Users must be able to read the type and pressure rating on a miniature air cylinder from the side where its hoses enter. The largest free surface is a smooth stainless tube, 11 mm in diameter and straight for 37.8 mm between two rolled necks, which may reach 60 °C and is handled with greasy fingers. One is needed for each of 20,000 cylinders a year.

A 37.8 mm straight length sets the room, so the label is 32.5 mm long and leaves 5.3 mm for placing it by hand clear of the necks. Its 16 mm width wraps about 165° of the tube. That is nearly all that can be seen from one side, and the edges never meet or overlap.

White adhesive polyester film, 0.1 mm thick, bends easily round the 5.5 mm radius and withstands grease and 60 °C. It is cut from the roll on a steel-rule die. The corners are rounded to 1 mm, because a sharp corner is the first place to lift under a finger.

The part in FreeCAD (millimetres):

```python
"""Label. Adhesive film as it lies on the tube, from +X round toward +Y."""

import math
import FreeCAD as App
import Part
from FreeCAD import Vector

TUBE_D = 11
LABEL_L, LABEL_R = 32.5, 1
LABEL_W, LABEL_T = 16, 0.1
LABEL_WRAP = math.degrees(2 * LABEL_W / (TUBE_D + LABEL_T))


def half_section(*corners):
    """Face to revolve about Z, from corners given as (diameter, z)."""
    points = [Vector(d / 2, 0, z) for d, z in corners]
    return Part.Face(Part.makePolygon(points + points[:1]))


def band(inner_d, outer_d, z, width):
    """Half section of a plain ring or groove that begins at z."""
    return half_section((inner_d, z), (outer_d, z), (outer_d, z + width), (inner_d, z + width))


label = band(TUBE_D, TUBE_D + 2 * LABEL_T, 0, LABEL_L).revolve(
    Vector(0, 0, 0), Vector(0, 0, 1), LABEL_WRAP
)
corner_edges = [e for e in label.Edges if e.Length < 2 * LABEL_T]
label = label.makeFillet(LABEL_R, corner_edges)

result = label
Part.show(result)
```
